- Closes the rear of a heater's combustion chamber, carries the burner, and lets in extra air.
- Datum: the wall's rear face, on the chamber's axis. Angles run counterclockwise, seen from the rear.
- Chamber: bore 298 mm, ending 16 mm behind the datum.
- Burner: its air ring, 132 mm across, is centred by this wall. Five No. 10 tapping screws hold the burner at radius 78 mm, at 28° and every 72° on.
- Five air fins stand on the rear face on radial lines at 36° and every 72° on, centred at radius 116 mm. They turn the fan's swirl into an opening on their clockwise side. Each has two No. 10 screws, at radii 104 and 128 mm, 13 mm beyond the fin.
- Two switches, at 0° and 216°, each have No. 6 screws at radii 98 and 134 mm.
- The front faces the flame; the wall runs at about 400 °C.
- 1,500 yearly.

This is a flat disc that must hold nineteen tapping screws while hot. I use 430 stainless, 1.5 mm thick, to give the threads more to bite on than 1 mm sheet would.

The rim is spun 16 mm rearward with a 3 mm inside radius. Its outside is 298 mm, so it fits the chamber's bore and ends flush with the tube, where it can be spot-welded from outside. The rim also stiffens the disc.

The middle opening is 133 mm, 0.5 mm clear all round the burner's ring, so the ring centres the head.

Five 20 mm air holes lie at radius 116 mm, 8° before each fin. That puts a hole's centre 16 mm from the fin and its edge about 6 mm away.

Screw holes are 3.7 mm for No. 10 and 2.8 mm for No. 6. These and the air holes are drilled in a jig after spinning, so forming can't pull them out of place.

The model, in CadQuery:

```python
"""Rear wall."""

import cadquery as cq

THIN, THICK = 1.0, 1.5  # steel sheet: the chamber's and this wall's
PILOT = 3.7
CHAMBER_R = 150
COLLAR = 16
SPIN_R = 3
WALL_HOLE, AIR_HOLE, AIR_R, AIR_ANGLE, VANES = 133, 20, 116, 28, 5
FIN_FOOT = 22
FIN_ANGLE = 36
FIN_SCREWS = 24
SWITCH_R = 116
LIMIT_ANGLE = 216
SWITCH_SCREWS = 36
SMALL_PILOT = 2.8
POST_R = 78
SIDES = (-1, 1)


def turned(angle, x, y=0):
    """The place of a point (x, y) turned about the axis of the wall."""
    return cq.Location((0, 0, 0), (0, 0, 1), angle) * cq.Location((x, y, 0))


FIN_HOLES = [
    turned(FIN_ANGLE + 360 / VANES * k, AIR_R + s * FIN_SCREWS / 2, FIN_FOOT - 9)
    for k in range(VANES)
    for s in SIDES
]
SWITCH_HOLES = [turned(a, SWITCH_R + s * SWITCH_SCREWS / 2) for a in (0, LIMIT_ANGLE) for s in SIDES]

WALL_R = CHAMBER_R - THIN  # outside of the collar
BEND_R = WALL_R - THICK - SPIN_R  # where the flat runs into the bend

wall = (
    cq.Workplane("XZ")
    .moveTo(WALL_HOLE / 2, -THICK)
    .lineTo(BEND_R, -THICK)
    .tangentArcPoint((WALL_R, SPIN_R), relative=False)
    .lineTo(WALL_R, COLLAR)
    .lineTo(WALL_R - THICK, COLLAR)
    .lineTo(WALL_R - THICK, SPIN_R)
    .tangentArcPoint((BEND_R, 0), relative=False)
    .lineTo(WALL_HOLE / 2, 0)
    .close()
    .revolve(360, (0, 0, 0), (0, 1, 0))
)

result = (
    wall.copyWorkplane(cq.Workplane("XY"))
    .polarArray(POST_R, AIR_ANGLE, 360, VANES)
    .hole(PILOT)
    .pushPoints(FIN_HOLES)
    .hole(PILOT)
    .pushPoints(SWITCH_HOLES)
    .hole(SMALL_PILOT)
    .polarArray(AIR_R, AIR_ANGLE, 360, VANES)
    .hole(AIR_HOLE)
)
```
